- Keeps a guide plate at the right distance behind the fixed blade of a cable cutter, and keeps chips away from the pinion between them.
- Datum: pinion axis; y points to the moving blade's pivot at (0, 102.6).
- Pinion: 25.2 mm across its tips.
- The moving blade's toothed rim, 12 mm thick, runs through the same gap and needs 0.3 mm of side play in all. Its tips run at 92.55 mm from the pivot and come up to 0.45 mm nearer to the pinion under load.
- Three M6 screws pass through at (20, 0), (-20, 0) and (0, -20), and two 5 mm dowels at (±13, -13). The dowels carry the side load; this part sees only the screws' clamping.
- 3,000 a year.

Only thickness matters closely here: 12 mm of rim and 0.3 mm of play make 12.3 mm. With clamping as the only load, aluminium 6061-T6 is strong enough and light. The outline is laser-cut from plate and the thickness milled.

The block is a U round the pinion. Its pocket has a radius of 13.5 mm, 0.9 mm clear of the tips, and opens only toward the rim, so chips have no other way in. The upper edge is an arc of 94 mm about the blade's pivot, which still clears the rim by 1 mm when the load has moved it by 0.45 mm.

Material reaches 8 mm out round the screws. The screw holes are 6.4 mm, a free fit, since other parts do the locating. The dowel holes are free too, at 5.5 mm: holes of 5.03 mm would leave only about 0.02 mm over the dowels, and a spacing error of a few hundredths would keep the block from going on. The thinnest wall, between pocket and dowel, is about 2.1 mm.

The part in FreeCAD (millimetres):

```python
"""Spacer. Stands between fixed blade and guide plate, and shuts the pinion's pocket against chips."""

import FreeCAD as App
import Part
from FreeCAD import Vector

COARSE, OUTPUT_TEETH, OUTPUT_SHIFT, SECTOR_TEETH = 1.5, 14, 0.4, 122
SECTOR_SHIFT = -0.3  # the fixed blade springs toward the pinion under a cut; the sector is cut deep, so that the mesh keeps its play
PIVOT, RIM = COARSE * ((SECTOR_TEETH + OUTPUT_TEETH) / 2 + OUTPUT_SHIFT), COARSE * (SECTOR_TEETH / 2 + 1 + SECTOR_SHIFT)
RIM_REACH = RIM - COARSE * SECTOR_SHIFT  # of the loaded blade; the spacer stands clear of it
DOWEL_HOLE = 5.5  # free over the 5 mm dowels, which locate the guide plate and not this block
RIM_T = 12
POSTS = [(20, 0), (-20, 0), (0, -20)]
POST_HOLE = 6.4
POCKET_R = 13.5
SPACER_L = RIM_T + 0.3
GUIDE_EAR = 8
FIXINGS = [(17, 12), (-17, 12)]
DOWELS = [(-13, -13), (13, -13)]

rim = Part.makeCylinder(RIM_REACH + 1, SPACER_L, Vector(0, PIVOT, 0))
pocket = Part.makeCylinder(POCKET_R, SPACER_L)

corners = [POSTS[0], *FIXINGS, POSTS[1], DOWELS[0], POSTS[2], DOWELS[1], POSTS[0]]
outline = Part.Face(Part.makePolygon([Vector(x, y, 0) for x, y in corners]))
block = outline.makeOffset2D(GUIDE_EAR).extrude(Vector(0, 0, SPACER_L))
block = block.cut(rim).cut(pocket).removeSplitter()

tips = [e for e in block.Edges if e.BoundBox.ZLength > SPACER_L / 2 and e.CenterOfMass.y > POCKET_R / 2]
block = block.makeFillet(1, tips)

for x, y in POSTS:
    block = block.cut(Part.makeCylinder(POST_HOLE / 2, SPACER_L, Vector(x, y, 0)))
for x, y in DOWELS:
    block = block.cut(Part.makeCylinder(DOWEL_HOLE / 2, SPACER_L, Vector(x, y, 0)))

result = block
Part.show(result)
```
